Two small drives bend a humanoid robot's waist, and each needs an arm that turns its rotation into push and pull on a rod. The drive's output face has a 13 mm pilot, 2 mm high, two 4 mm pins that stand 4 mm high opposite each other on a 22 mm circle, and, on the same circle at 45° to the pins, four clearance holes over M3 threads that begin 8 mm below the face. One drive's cables come out through its hollow shaft. The rod's ball is 30 mm from the drive's axis, in line with the pins. It stands 10 mm off the arm's outer face on an M5 stud with 5.5 mm of thread and, above its collar, a 6 mm neck. Peak torque is 24 N m, and at full waist roll the rod force reaches 1.2 kN. With the waist leaning fully back as well, the same torque would make it 2.6 kN. The rod is 5 mm thick, and as the waist bends it swings over the outer face close to the drive's axis. We build 2,000 a year.

The arm is a flat plate, so I mill it from 7075-T6, 6 mm thick. That gives the M5 stud its full 5.5 mm of thread and the 4 mm pins their full height.

In plan it tapers from a 16 mm radius round the drive to 6 mm round the stud. The ball's offset matters more than the torque. At full roll about 0.9 kN of the rod force pulls along the arm, 13 mm from the plate's middle: 0.9 × 13 = 11.7 N m. At the inner edge of the stud's hole the plate is 14.5 mm wide, with a section modulus of 14.5 × 6² / 6 = 87 mm³, so the stress is about 135 MPa. The sideways part of the force twists the arm and adds about 80 MPa of shear. 7075-T6 yields near 500.

With the full backward lean added, 2.6 kN would bring the arm to about 410 MPa, bending, pull and shear together, and it would hold. The stud would not: its 6 mm neck starts 8.5 mm from the ball's centre, and 2.6 × 8.5 = 22 N m on 21 mm³ is about 1,000 MPa, where a class 8.8 stud yields at 640. So I ask the controller's designer to limit the drive's torque by the waist's angles, so that the rod force stays within 1.2 kN: no more than 11 N m at that lean, and the full 24 N m at full roll alone. The neck then carries 1.2 × 8.5 = 10.2 N m, about 480 MPa, and holds.

The pins carry the torque and the screws only clamp. Their heads sit in 2 mm deep counterbores with 4 mm of metal under them, and low button heads stay below the face, clear of the rod. The pilot bore goes right through, and must stay open for the cables.

The part in CadQuery (millimetres):

```python
"""Waist crank."""

import math
import cadquery as cq

CLEAR = 3.4  # ISO 273
COUNTERBORE = 6.3
LEAD = 0.4  # lead-in chamfer of every seat

# Output of the small joint module
CIRCLE = 22
PIN = 4
PILOT = 13

WAIST_CRANK = 30
THICK = 6
LAND = 4
HUB_RADIUS = 16
TIP_RADIUS = 6

# The straight sides touch both round ends at this angle from +x
turn = math.acos((HUB_RADIUS - TIP_RADIUS) / WAIST_CRANK)
hub_x, hub_y = HUB_RADIUS * math.cos(turn), HUB_RADIUS * math.sin(turn)
tip_x, tip_y = WAIST_CRANK + TIP_RADIUS * math.cos(turn), TIP_RADIUS * math.sin(turn)

part = (
    cq.Workplane("XY")
    .moveTo(hub_x, -hub_y)
    .lineTo(tip_x, -tip_y)
    .threePointArc((WAIST_CRANK + TIP_RADIUS, 0), (tip_x, tip_y))
    .lineTo(hub_x, hub_y)
    .threePointArc((-HUB_RADIUS, 0), (hub_x, -hub_y))
    .close()
    .extrude(THICK)
)

# Pilot and pin holes, with their lead-in on the module's side
part = (
    part.faces(">Z").workplane(origin=(0, 0, 0))
    .hole(PILOT)
    .faces(">Z").workplane(origin=(0, 0, 0))
    .pushPoints([(CIRCLE / 2, 0), (-CIRCLE / 2, 0)])
    .hole(PIN)
)
part = (
    part.faces("<Z")
    .edges(cq.selectors.BoxSelector((-14, -14, -1), (14, 14, 1), boundingbox=True))
    .chamfer(LEAD)
)

# Screw holes
part = (
    part.faces(">Z").workplane(origin=(0, 0, 0))
    .polarArray(CIRCLE / 2, 45, 360, 4)
    .cboreHole(CLEAR, COUNTERBORE, THICK - LAND)
)

# Crank pin hole
result = (
    part.faces(">Z").workplane(origin=(0, 0, 0))
    .pushPoints([(WAIST_CRANK, 0)])
    .hole(5)
)
```
